Rain and jets of water (IP65) must not enter a survey boat through its largest deck opening, and a crew member must be able to uncover it by hand. Design the cover. It presses on a soft seal, 9 mm wide and 7 high, to be squeezed to 5, which lies on a raised rim 495 long and 276 wide, 57.5 above the deck. From the middle of the rim's fore edge, four blind M6 bushes stand 17 and 479 mm aft, 122 to each side; their tops are 5 above the rim, and hand knobs screw into them. The seal runs inboard of the bushes. Two stiffening ribs, 420 long and 3 thick, are bonded on edge beneath the cover, 112 to each side. Expect sun and 0 to 40 °C; 100 are needed a year.

The cover has to press evenly on a long seal and shed water, yet stay light enough for one hand. ABS with a 2.5 mm wall, vacuum-formed into a hollow tool, does this without a costly mould.

The top has a flat of about 499 × 280 mm, just larger than the rim, so the whole seal meets a level face. That face comes down on the four bushes, which stop it at 5 mm of seal height however hard the knobs are turned. The knob holes are 6.6 mm and lie outside the seal, so water that passes them stays out of the boat.

The skirt is 577 × 350 mm at its edge and hangs to 2 mm above the deck, so spray must turn upwards and climb some 55 mm to reach the seal. Its sides lean by 10 degrees to leave the tool, and bevels run round the top. After forming, the cover is sawn off at the skirt's edge, drilled in a jig and painted, as bare ABS turns brittle in the sun.

The model, in build123d:

```python
"""Main cover, in the boat's coordinates: x runs aft, y to starboard, z up.

The middle of the raised rim's fore edge lies at (983, 0, 445.5). In the tables, "coaming" is that raised rim,
and "rim" is the height of the skirt's edge. FORE is a smaller hatch, whose cover is not built here.
"""

import math
from build123d import *

COVER_WALL, COVER_DRAFT = 2.5, 0.18
MAIN = dict(x=(928, 1505), half=175, cuts=((47, 60), (22, 28)), rim=390, top=453, flat=(981, 1480, 140), slopes=(0.4, 0.6, 0.9),
            coaming=(983, 1478, 138), coaming_cuts=((12, 12), (12, 12)), knobs=[(x, y) for x in (1000, 1462) for y in (-122, 122)])
FORE = dict(x=(431, 796), half=152, cuts=((54, 60), (25, 32)), rim=389.5, top=438, flat=(456, 739, 127), slopes=(0.65, 0.65, 0.26),
            coaming=(458, 737, 125), coaming_cuts=((34, 38), (16, 16)), knobs=[(476, y) for y in (-86, 86)])


def upward(face):
    return face if face.normal_at().Z > 0 else -face


def polygon(points, radius=0, z=0):
    with BuildSketch() as outline:
        Polygon(*points, align=None)
        if radius:
            fillet(outline.vertices(), radius)
    return Pos(0, 0, z) * upward(outline.face())


def octagon(x0, x1, half, cuts, inset, radius, z=0):
    """A rectangle with cut corners, drawn in by inset."""
    (a, b), (c, d) = cuts
    corners = [Vector(p) for p in ((x0, b - half), (x0 + a, -half), (x1 - c, -half), (x1, d - half), (x1, half - d), (x1 - c, half), (x0 + a, half), (x0, half - b))]
    inward = [Vector(0, 0, 1).cross(q - p).normalized() for p, q in zip(corners, corners[1:] + corners[:1])]
    return polygon([tuple(p + (m + n) * (inset / (1 + m.dot(n))))[:2] for p, m, n in zip(corners, inward[-1:] + inward, inward)], radius, z)


def creases(solid, least=8):
    """The edges at which two faces meet at an angle."""
    sides = {}
    for face in solid.faces():
        for edge in face.edges():
            sides.setdefault(edge, []).append(face)
    return [e for e, f in sides.items() if len(f) == 2 and f[0].normal_at(e @ 0.5).get_angle(f[1].normal_at(e @ 0.5)) > least]


KNOB_SEATS = [Pos(x, y, h["top"]) for h in (MAIN, FORE) for x, y in h["knobs"]]
MAIN_HOLES = [(KNOB_SEATS[:4], 6.6)]


def drilled(table, wall):
    """The drills of a table of holes, as a list of cylinders."""
    return [Solid.make_cylinder(d / 2, wall + 2, Plane(p * Pos(0, 0, -wall - 1))) for places, d in table for p in places]


def cover_body(hatch, wall):
    """Eight leaning sides under a hipped top; it runs on 12 below the skirt's edge, where it is cut off later."""
    low, top, (x0, x1, half) = hatch["rim"] - 12, hatch["top"], hatch["flat"]

    def roof(z):
        fore, side, aft = [(top - z - wall * math.hypot(1, slope)) / slope for slope in hatch["slopes"]]
        return polygon([(x0 - fore, -half - side), (x1 + aft, -half - side), (x1 + aft, half + side), (x0 - fore, half + side)], z=z)
    with BuildPart() as body:
        loft([octagon(*hatch["x"], hatch["half"], hatch["cuts"], COVER_DRAFT * (z - hatch["rim"]) + wall * math.hypot(1, COVER_DRAFT), 10 - wall, z) for z in (low, top + 1)], ruled=True)
        loft([roof(low - 1), roof(top - wall)], ruled=True, mode=Mode.INTERSECT)
        fillet([e for e in creases(body.solid()) if e.center().Z > hatch["rim"]], 5 - wall)
    return body.solid()


hatch = MAIN
holes = MAIN_HOLES

with BuildPart() as shell:
    add(cover_body(hatch, 0))
    split(bisect_by=Plane.XY.offset(hatch["rim"]))
    add(cover_body(hatch, COVER_WALL), mode=Mode.SUBTRACT)
    add(drilled(holes, COVER_WALL), mode=Mode.SUBTRACT)

result = shell.part
```
